This upright piece ties a flat link to the spindle that closes the thumb of a toy mechanical hand. From the link's pivot, X along the link and Z up from its mid-thickness, the link is 3 mm thick with a slot of 16 x 3.2 mm from X 11.5 to 27.5, and the 8 mm spindle lies across it at X 44.4, Z 1.9, rising by 1.6 mm and falling back as the thumb swings. The pull is up to 25 N; washers of 16 mm diameter surround the pivot, a moving sector passes 5.6 mm below the link's mid-thickness, the thumb bracket's tabs end at that same height under the spindle, a child must fit the piece by hand, and 60,000 are made a year.

The pull has to go from a level plate to a spindle that lies across it, so the blade stands on edge in the link's slot. It is 3 mm MDF, laser cut.

A leg fills the slot and bears on its front end. Behind the leg a jaw reaches 2.5 mm back under the link. The child tilts the blade by 15°, hooks the jaw in and lets it down; a slanted relief above the jaw gives room for this. Once the spindle is through the eye, the blade can't tilt out again, so it needs no fastener. The jaw clears the washers by 1 mm and the sector by 1.7 mm. The eye hangs lower, to Z -4.9, and clears the bracket's tabs by 0.7 mm.

The eye is a short upright slot, 8.4 mm wide with 1.7 mm of extra height, so the spindle can rise without lifting the link. The wall round it is 2.6 mm: 25 / (2 x 2.6 x 3) = 1.6 MPa. Four small round notches mark the top edge.

CAD program (FreeCAD, mm):

```python
"""Link blade. Its leg fills the link's slot and its jaw hooks under the link; the spindle keeps it from tilting out. The eye is a short slot, since the spindle rises as the thumb swings.
Drawn lying flat from the link's pivot: X runs along the link, and Y here is the upright Z of the brief."""

import math
import FreeCAD as App
import Part
from FreeCAD import Vector

BOARD = 3
FIT = 0.2
SLOT = BOARD + FIT
SLEEVE = 8
INPUT_X = 8.4
SECTOR_Y = 61
MODULE = 2.2
TEETH = 21
THRUST_THICK = 1.5
BUSH_FLANGE = 1
CRANK = 31
CRANK_ANGLE = 39
LINK_TURN = 2.5
BLADE_BACK, BLADE_HIGH = 11.5, 6
BLADE_LEG, BLADE_JAW, JAW_REACH, BLADE_TILT = 16, 2.3, 2.5, 15
BLADE_NOTCH, BLADE_NOTCH_X, BLADE_NOTCH_PITCH, BLADE_NOTCHES = 3, 15.3, 5, 4
BLADE_EYE, EYE_RISE = 6.8, 1.7
THUMB_X = 109.4
THUMB_Y = 66.2
THUMB_Z = -21
THUMB_TURN = -27
SPINDLE_X = 10.5
SPINDLE_Z = 33


def polar(radius, angle, x=0, y=0):
    return (x + radius * math.cos(math.radians(angle)), y + radius * math.sin(math.radians(angle)))


def outline(corners, z, height):
    """A plate inside a list of corners, each rounded by its third number if it has one."""
    points = [Vector(c[0], c[1], z) for c in corners]
    plate = Part.Face(Part.makePolygon(points + points[:1])).extrude(Vector(0, 0, height))
    for c in corners:
        if len(c) > 2:
            middle = Vector(c[0], c[1], z + height / 2)
            plate = plate.makeFillet(c[2], [e for e in plate.Edges if e.CenterOfMass.distanceToPoint(middle) < 1e-4])
    return plate


def upright_slot(x, y, rise, radius, z, height):
    """A slot along Y about (x, y), with rise between the centres of its ends."""
    low, high = y - rise / 2, y + rise / 2
    a, b = Vector(x + radius, low, z), Vector(x + radius, high, z)
    c, d = Vector(x - radius, high, z), Vector(x - radius, low, z)
    wire = Part.Wire([
        Part.LineSegment(a, b).toShape(),
        Part.Arc(b, Vector(x, high + radius, z), c).toShape(),
        Part.LineSegment(c, d).toShape(),
        Part.Arc(d, Vector(x, low - radius, z), a).toShape(),
    ])
    return Part.Face(wire).extrude(Vector(0, 0, height))


HALF = BOARD / 2
SECTOR_CENTRES = MODULE * TEETH
DRIVEN_X = INPUT_X + SECTOR_CENTRES
SECTOR_TOP = THRUST_THICK + BOARD
BUSHED = SLOT + 2 * BUSH_FLANGE
LINK_Z = SECTOR_TOP + BOARD + BUSHED / 2
THUMB_PLAN = App.Placement(Vector(THUMB_X, THUMB_Y, 0), App.Rotation(Vector(0, 0, 1), THUMB_TURN))
PIN_AT = Vector(*polar(CRANK, CRANK_ANGLE, DRIVEN_X, SECTOR_Y), 0)
PIN_BY_THUMB = THUMB_PLAN.inverse().multVec(PIN_AT)
LINK_LENGTH, BLADE_EYE_Z = (SPINDLE_X - PIN_BY_THUMB.x) / math.cos(math.radians(LINK_TURN)), THUMB_Z + SPINDLE_Z - LINK_Z

lap, jaw = SLOT / 2, -SLOT / 2 - BLADE_JAW
back, front = BLADE_BACK + FIT / 2, BLADE_BACK + BLADE_LEG - FIT / 2
relief = back + SLOT * math.tan(math.radians(BLADE_TILT))

blade = outline([(relief, lap), (back, -lap), (BLADE_BACK - JAW_REACH, -lap), (BLADE_BACK - JAW_REACH, jaw, 0.8), (BLADE_BACK + BLADE_LEG / 3, jaw, 3), (front, -HALF), (front, lap),
                 (LINK_LENGTH, lap), (LINK_LENGTH, lap + BLADE_HIGH), (relief, lap + BLADE_HIGH, 0.8)], -HALF, BOARD)

eye_y = BLADE_EYE_Z + EYE_RISE / 2
blade = blade.fuse(upright_slot(LINK_LENGTH, eye_y, EYE_RISE, BLADE_EYE, -HALF, BOARD)).removeSplitter()
blade = blade.cut(upright_slot(LINK_LENGTH, eye_y, EYE_RISE, SLEEVE / 2 + FIT, -HALF - 1, BOARD + 2))

notches = [Part.makeCylinder(BLADE_NOTCH / 2, BOARD + 2, Vector(BLADE_NOTCH_X + k * BLADE_NOTCH_PITCH, lap + BLADE_HIGH, -HALF - 1))
           for k in range(BLADE_NOTCHES)]
blade = blade.cut(notches).removeSplitter()

result = blade
Part.show(result)
```
